- A toy helicopter's lower rotor has two of these; 400,000 are needed a year.
- Datum: the blade's pivot, 12.5 mm from the mast, x outward; sizes in mm.
- Pivot: a post 3.0 across between two plates 1.6 apart, whose outer ends are rounded 3.0 from its middle. Inboard, the holder's block begins 4.4 from the pivot.
- The rotor turns anticlockwise from above, at 3,150 rpm in the hover. The toy weighs 24 g, so each of its four blades lifts about 0.06 N there, and 0.08 N in a climb.
- It works in the downwash of an upper rotor pitched 15 degrees at the root and 11 at the tip, measured on the line through the pivot, and both rotors should take the same torque.
- The holder turns the blade by up to 10.5 degrees each way.
- A tail fin stands 61 to 65 from the mast, its top 10.9 below the pivot's middle.
- The swept circle may reach 80 from the mast.
- It strikes hands, walls and floors, and must neither hurt nor break.

A blade that meets fingers should be light, soft and hard to break. Polypropylene, moulded 0.7 mm thick, is all three, and at about 0.5 g it pulls on its post with only some 2.3 N in the hover.

The blade reaches 57.5 mm from its pivot, for a circle of 141 mm. The chord narrows from about 17 mm near the root to 10.6 mm at the tip, and the section is curved to a 50 mm radius. On the line through the pivot, pitch falls from 16 degrees at the root to 12 at the tip. That is one degree more than on the upper rotor, to make up for the air that already moves down. Behind that line the blade curves down, so its chord stands steeper: about 20 degrees near the root and 15 at the tip.

Most of the width trails the pivot. With the holder fully turned, the trailing edge sinks about 5 mm where it passes the fin, and 6 mm are left. That holds for a blade that stands straight out. One folded back by 60 degrees, with the holder fully turned, sinks about 12.5 mm there and strikes the top 1.5 mm of the fin. So the blades must be unfolded by hand before each start, and a blade knocked back in flight may still touch the fin.

The root flattens into an eye 5.8 mm across and 1.4 mm thick, with 0.2 mm of room between the plates. Its 3.2 mm bore turns freely on the post, so a struck blade folds and spin throws it out again.

The model, in CadQuery:

```python
"""Lower blade."""

import math
import cadquery as cq

POST_D = 3
BLADE = [(4.5, 2.8), (8, 3.8), (57.5, 2.6), (57.5, -8), (12, -13), (4.6, -2.9)]  # outline from the root: leading edge, tip, trailing edge
BLADE_T, ROOT_T, ROOT_D, PITCH, CAMBER_R = 0.7, 1.4, 5.8, (15, 11), 50  # the upper blade's pitch at root and tip, on the line through the pivot
YAW_TRIM = 1  # more pitch on the lower blades, which work in the downwash, so that both rotors take the same torque


def rounded(corners):
    """A polygon with a radius at each corner."""
    points = [(x, y) for x, y, _ in corners]
    outline = cq.Sketch().polygon(points + points[:1])
    for x, y, radius in corners:
        outline = outline.reset().vertices(cq.selectors.NearestToPointSelector((x, y, 0))).fillet(radius)
    return outline.reset()


def blade_section(x):
    """The cambered section at x, wider than the blade; flat and thick at the root."""
    t = min(max((x - 3) / 8, 0), 1)
    grown = t * t * (3 - 2 * t)
    thick = ROOT_T - 0.2 + (BLADE_T - ROOT_T + 0.2) * grown
    slope = math.tan(math.radians(YAW_TRIM + PITCH[0] + (PITCH[1] - PITCH[0]) * x / BLADE[2][0]))

    def line(up):
        return [
            cq.Vector(x, y, grown * (y * slope - y * y / 2 / CAMBER_R) + up * math.hypot(1, grown * (slope - y / CAMBER_R)))
            for y in (-15, -4.5, 6)
        ]

    top, under = line(thick / 2), line(-thick / 2)
    return cq.Wire.assembleEdges([
        cq.Edge.makeSpline(top, parameters=[0, 1, 2]),
        cq.Edge.makeLine(top[2], under[2]),
        cq.Edge.makeSpline(under[::-1], parameters=[0, 1, 2]),
        cq.Edge.makeLine(under[0], top[0]),
    ])


def make_lower_blade():
    wing = cq.Workplane(obj=cq.Solid.makeLoft([blade_section(x) for x in range(0, 61, 3)]))
    corners = [(1.8, 1.9, 0.1), *((x, y, r) for (x, y), r in zip(BLADE, (3, 6, 1.5, 1.5, 1.5, 2))), (1.8, -1.9, 0.1)]
    outline = cq.Workplane("XY").placeSketch(rounded(corners)).extrude(10, both=True)
    root = cq.Workplane("XY").circle(ROOT_D / 2).extrude(ROOT_T / 2, both=True)
    bore = cq.Workplane("XY").circle(POST_D / 2 + 0.1).extrude(ROOT_T, both=True)
    return wing.intersect(outline).union(root).cut(bore)


result = make_lower_blade()
```
